On the roof of our field rover stands a short camera mast. Its lower part is yours: a light-tight tube between the roof and a lens hood.

The roof's upper face is the datum. The roof is 1 mm thick, with a 42 mm hole and, on a 47.5 mm circle, four 2.9 mm holes. Under it lies a plate that carries the camera; M2.5 screws come up through both and reach 6.5 mm over the datum. Inside the roof's hole, the heads of the camera's own four screws stand 2.5 mm high on that plate and reach 19.25 mm from the axis. A silicone gasket, 1 mm thick, lies on the roof and must end up 0.85 mm thick.

The hood is 53 mm across. Its lower face belongs at 42 mm, and from there an M50 x 1 internal thread runs up 8 mm in a socket 10 mm deep. The camera's light stays within 15 mm of the axis.

Someone may push the mast sideways with 40 N, 137 mm over the roof. Rain and dust must stay out. Three a year.

Round neighbours above and below make this a turned part, in 6061, painted matt black so that it throws no light into the lens.

A 41.7 mm spigot passes through the roof and stops on the camera plate. The tube's foot then stands 0.85 mm over the roof, so the gasket's squeeze doesn't depend on how hard the screws are tightened.

The push gives 40 × 137 = 5.5 N m at the foot, or about 115 N of pull on one screw if the foot tilts about the opposite one. Their M2.5 threads are 8.5 mm deep. To hold them, the foot keeps a narrow 39 mm bore for its first 12 mm, which clears the heads of the camera's screws by 0.25 mm; above, the bore opens to 45 mm and leaves a 4 mm wall.

At 42 mm a shoulder seats the hood. The M50 x 1 thread above it is 5 mm long, and a 2 mm relief below the thread lets the hood come down fully. The barrel is 53 mm across up to the shoulder, flush with the hood; a 54 mm bead there would stand out 0.5 mm and hold rain at the seam. Metal sits on metal at that seam and doesn't seal, so water could creep up a dry thread and in. The thread is therefore coated all round, over its full 5 mm, with neutral-cure silicone sealant when the hood is screwed on. The hood pushes the surplus down into the relief, away from the lens.

The part in CadQuery (millimetres):

```python
"""Camera tube."""

import math
import cadquery as cq


def polar(radius, angle):
    return radius * math.cos(math.radians(angle)), radius * math.sin(math.radians(angle))


def ring(count, diameter, start=0):
    return [polar(diameter / 2, start + 360 * k / count) for k in range(count)]


PITCH = {2.5: 0.45, 3: 0.5, 4: 0.7, 5: 0.8}
DRILL_POINT = 118
LID_THREAD = 8.5
SKIN = 1
TUBE_D = 53
TUBE_H = 42
TUBE_SPIGOT = 42
TUBE_THREAD = 50  # coated all round with neutral-cure silicone sealant when the hood is screwed on
TUBE_SCREWS = ring(4, 47.5)
TUBE_RELIEF = 48.4
MAST_BORE = 39
FOOT_GAP = 0.85
TUBE = [(MAST_BORE, -SKIN), (TUBE_SPIGOT - 0.3, -SKIN, 0.3), (TUBE_SPIGOT - 0.3, FOOT_GAP), (TUBE_D, FOOT_GAP, 0.3), (TUBE_D, TUBE_H, 0.3), (TUBE_RELIEF, TUBE_H),
        (TUBE_RELIEF, TUBE_H + 2), (TUBE_THREAD, TUBE_H + 2), (TUBE_THREAD, TUBE_H + 7, 0.7), (45, TUBE_H + 7), (45, 14), (MAST_BORE, 12)]


def chamfered(profile):
    """A turned outline as (radius, z), with its chamfers cut."""
    points, cut = [cq.Vector(d / 2, z) for d, z, *_ in profile], []
    for k, (_, _, *size) in enumerate(profile):
        beside = (points[k - 1], points[(k + 1) % len(points)])
        cut += [points[k] + (p - points[k]).normalized() * size[0] for p in beside] if size else [points[k]]
    return [(p.x, p.y) for p in cut]


def turned(points):
    """A solid turned about Z from its (radius, z) outline."""
    return cq.Workplane("XZ").polyline(points).close().revolve(360, (0, 0, 0), (0, 1, 0))


def point_length(d):
    return d / 2 / math.tan(math.radians(DRILL_POINT / 2))


def core_depth(size, depth):
    return depth + 3 * PITCH[size]


def tap(size, depth):
    """Blind thread going up from the origin, with the core hole three pitches deeper."""
    core = size - PITCH[size]
    bottom = core_depth(size, depth)
    return turned([(0, 0), (size / 2, 0), (size / 2, depth), (core / 2, depth),
                   (core / 2, bottom), (0, bottom + point_length(core))])


tube = turned(chamfered(TUBE))
thread = tap(2.5, LID_THREAD)
for x, y in TUBE_SCREWS:
    tube = tube.cut(thread.translate((x, y, FOOT_GAP)))

result = tube
```
